A 4 kg battery slides sideways on to a robot's deck and must be guided and held down there, often by a user who cannot see the rail. The datum is the middle of the battery's place, on the deck.

1. The deck is 2 mm sheet with 4.5 mm holes on the centre line at −140, 0 and +140 mm.
2. The battery enters from the minus side, where the deck ends at −202. A dock stands at +183. The lock's steel strike, 5 mm high, stands on the deck from −169.3 to −155.3, with its near side 29 mm from the centre line, towards the robot's nose.
3. The battery's flat underside runs 6 mm above the deck.
4. Two hooks of 2 mm wall hang from it, 50.8 mm apart inside. Their lips turn inwards to a gap of 42 mm, and lie between 0.6 and 2.6 mm above the deck.
5. The hooks must find the rail from 8 mm off to either side.
6. Jolts lift the battery with up to 200 N.
7. It must slide without grease, in dust and rain, and not score a painted case.

One per robot, 200 a year.

Acetal slides dry on painted aluminium, so I mill the rail from flat acetal bar.

The section is a low T. A 40 mm neck passes between the lips, and a 50 mm head, from 3 to 6 mm above the deck, holds them down with 0.4 mm of play. Spread over some 330 mm of rail, 200 N bend the head's edges with about 1 MPa.

The length is 372 mm, which begins at the deck's end, supports nearly the whole battery and stops 13 mm short of the dock.

The entry end does the finding. Over 40 mm the head narrows to 25 mm, which is some 8.5 mm a side less than the gap between the lips. Its lower edges are bevelled, so lips that arrive too high are drawn down. A 6° ramp, 20 mm long, lifts a battery that arrives too low.

The strike sets where the taper lies. Towards the nose a centred hook passes the strike with 1.6 mm to spare, so a taper that began level with the strike would find the hooks from only 1.6 mm off on that side, not 8. From the deck's end at −202 there are 32.7 mm before the strike. A taper 60 mm long would still leave the hooks 3.4 mm of play there. With 40 mm the neck has its full width by then, so the hooks are within 1 mm of the middle and pass the strike with at least 0.6 mm to spare.

This end reaches 62 mm past the screw at −140, so a fourth screw at −175 holds it down. I ask the deck's designer for its 4.5 mm hole, on the centre line.

The four M4 countersunk screws sit just below the running face.

The model, in build123d:

```python
"""Rack rail. Its tapered end gathers the case's hooks from 8 off to either side before they come to the lock's strike; its bevels draw them down."""

from math import radians, tan
from build123d import *

CLEAR = {2.5: 2.9, 3: 3.4, 4: 4.5, 5: 5.5, 8: 8.2, 12: 12.2}
RACK_Y, RACK_HEAD, RACK_NECK, RACK_H, RACK_SCREWS, SINK_D = (-202, 170), 50, 40, 6, (-175, -140, 0, 140), 9.4  # RACK_Y: from the deck's end to short of the dock
RACK_TIP, RACK_LEAD_IN, RACK_BEVEL_Z, RACK_RAMP = 26, 40, 4.5, (20, 6)  # the rail's end is tapered, bevelled below and ramped on top: length, degrees
Z = Vector(0, 0, 1)
CUT = Mode.SUBTRACT


def outline(points, plane=Plane.XY):
    """A face through its corners (u, v); a third number rounds that corner."""
    with BuildSketch(plane) as sketch:
        Polygon(*[p[:2] for p in points], align=None)
        for p in points:
            if len(p) > 2:
                fillet(sketch.vertices().sort_by_distance((p[0], p[1], 0))[0], p[2])
    return sketch.sketch


def side(y):
    """The x-z plane at y; its normal is -y."""
    return Plane.XZ.offset(-y)


def rack_corners():
    return [(s * x, z) for s in (1, -1) for x, z in [(RACK_NECK / 2, 0), (RACK_NECK / 2, RACK_H / 2), (RACK_HEAD / 2, RACK_H / 2), (RACK_HEAD / 2, RACK_H)][::s]]


def rack_taper(s):
    """Where one side's taper begins and ends, at the top of its bevel."""
    return Vector(s * RACK_TIP / 2, RACK_Y[0], RACK_BEVEL_Z), Vector(s * RACK_HEAD / 2, RACK_Y[0] + RACK_LEAD_IN, RACK_BEVEL_Z)


end, (run, angle) = RACK_Y[0], RACK_RAMP
with BuildPart() as part:
    extrude(outline(rack_corners(), side(sum(RACK_Y) / 2)), (RACK_Y[1] - RACK_Y[0]) / 2, both=True)
    for s in (-1, 1):
        tip, root = rack_taper(s)
        way = (root - tip).normalized()
        across = Plane(tip - way * 10, x_dir=way.cross(Z) * s, z_dir=way * -s)
        extrude(outline([(0, 2), (0, 0), (-5, -5), (RACK_HEAD / 2, -5), (RACK_HEAD / 2, 2)], across), RACK_LEAD_IN + 30, dir=way, mode=CUT)
    extrude(outline([(end, RACK_H), (end, RACK_H - run * tan(radians(angle))), (end + run, RACK_H)], Plane.YZ), RACK_HEAD / 2, both=True, mode=CUT)
    with Locations(*[(0, y, RACK_H) for y in RACK_SCREWS]):
        CounterSinkHole(CLEAR[4] / 2, SINK_D / 2, counter_sink_angle=90)

result = part.part
```
